A rail-mounted bracket hooks onto one lip of a 35 mm rail; this part catches the other lip. Zero is that lip's top edge, plus is toward the rail's middle, and heights count upward.

The lip is 1 thick, its edge varies by 0.3 either way, and the trough's wall is at +4. The bracket's foot has two walls, 8 apart inside and 10 outside, under a roof at height 15. Each wall has a rounded pocket, open toward minus, that ends at +2.6 between heights 6.9 and 8.1. It also has an upright face at -1.6, from height 2.3 to 4.1, with a ledge below it at height 2.

The part must snap over the lip as the foot is pressed down, then push the rail toward plus with at least 10 N to remove play. It holds a 40 N upward pull of the foot. A screwdriver pushing toward minus near height 2 releases it, and it must survive being pushed too far. Stay above -6.5. Yearly need: 50,000.

Snapping, wedging and release all call for a springy swinging leg, so this is one strip of 420 stainless, 0.6 thick, formed soft and then hardened to 50 HRC. The body is 7.6 wide to clear the walls; two pairs of tabs, 10 across, reach into them.

The leg hangs from the front tabs. Below, it slopes at 45° over the lip's edge, turns back as a 45° ramp that the lip pushes aside, and ends in a square catch reaching 1.2 under the lip. The catch lies 1.2 nearer minus than the pivot, so an upward pull of the foot draws it further in.

Above the pivot, a bow leads down to the back tabs on the upright face. For an estimated 16 N on the rail, the back tabs take 16 × 7.5 / 4.9 = 24 N, and the bow's top sees 24 × 10 / 0.456, about 530 MPa before the curvature factor. On the rail the bow turns 185°; formed to that shape, it would sit there unstressed and push with next to nothing instead of the 10 N needed. So it is formed 6° wider, turning 179°; this sets the free back tabs about 0.8 mm further toward minus and gives the estimated 16 N. The model shows the spring as formed, with the bow free. The toe runs 0.9 past the back tabs and stops the leg when a screwdriver pushes too far.

The model, in build123d:

```python
"""Latch spring, drawn as formed: the leg lies as it does on the rail, the bow is free.

The origin is the middle of the front tabs, in the brief at +2.05 and height 7.5.
x points down and toward minus, 38 degrees off the upright; z points down and toward plus.
"""

from build123d import *

WIDTH = 10
SPRING_T, SPRING_W = 0.6, 7.6
SPRING_R = 1.5 * SPRING_T
TAB_L = 1
LEAN, RAMP, LATCH_AXIS = 5, 45, 38  # degrees off the upright: leg, ramp, the piece's own x
CATCH_FLATS = [5.3, 6.3, 2.9, 0.8]  # leg, slope, ramp and catch
CATCH_TURNS = [(LEAN - RAMP, SPRING_R), (180, SPRING_R), (RAMP, SPRING_R)]
STOP_L = 0.9  # the back leg's level toe runs on past its tabs, and stops the knee once the catch is clear
LATCH_PRELOAD = 6  # degrees that the bow is formed wider than it sits, so that it pushes the rail
BOW_FLATS, BOW_TURNS = [2.5, 6.4, TAB_L + STOP_L], [(LATCH_PRELOAD - 180 - LEAN, 2.25), (-90, SPRING_R)]


def bent_strip(width, thickness, flats, turns, edge_r=0):
    """A strip whose middle leaves the origin along +x; positive turns go toward +z."""
    with BuildPart() as part:
        with BuildLine(Plane.XZ) as path:
            run = Line((0, 0), (flats[0], 0))
            for (turn, radius), flat in zip(turns, flats[1:]):
                arc = JernArc(run @ 1, run % 1, radius + thickness / 2, turn)
                run = Line(arc @ 1, arc @ 1 + (arc % 1) * flat)
        with BuildSketch(Plane.YZ) as section:
            Rectangle(width, thickness)
            if edge_r:
                fillet(section.vertices(), edge_r)
        sweep(path=path.wire())
    return part.part


leg = Rot(0, LEAN - LATCH_AXIS, 0)
with BuildPart() as latch:
    with Locations(leg):
        add(bent_strip(SPRING_W, SPRING_T, BOW_FLATS, BOW_TURNS), rotation=(0, 0, 180))
    end = latch.faces().sort_by(Axis.Z)[-1]
    with BuildSketch(Plane(end.center(), x_dir=(0, 1, 0), z_dir=end.normal_at()).offset(-STOP_L)):  # back tabs
        Rectangle(WIDTH, SPRING_T)
    extrude(amount=-TAB_L)
    with Locations(leg):
        add(bent_strip(SPRING_W, SPRING_T, CATCH_FLATS, CATCH_TURNS))
        Box(TAB_L, WIDTH, SPRING_T)  # front tabs

result = latch.part
```
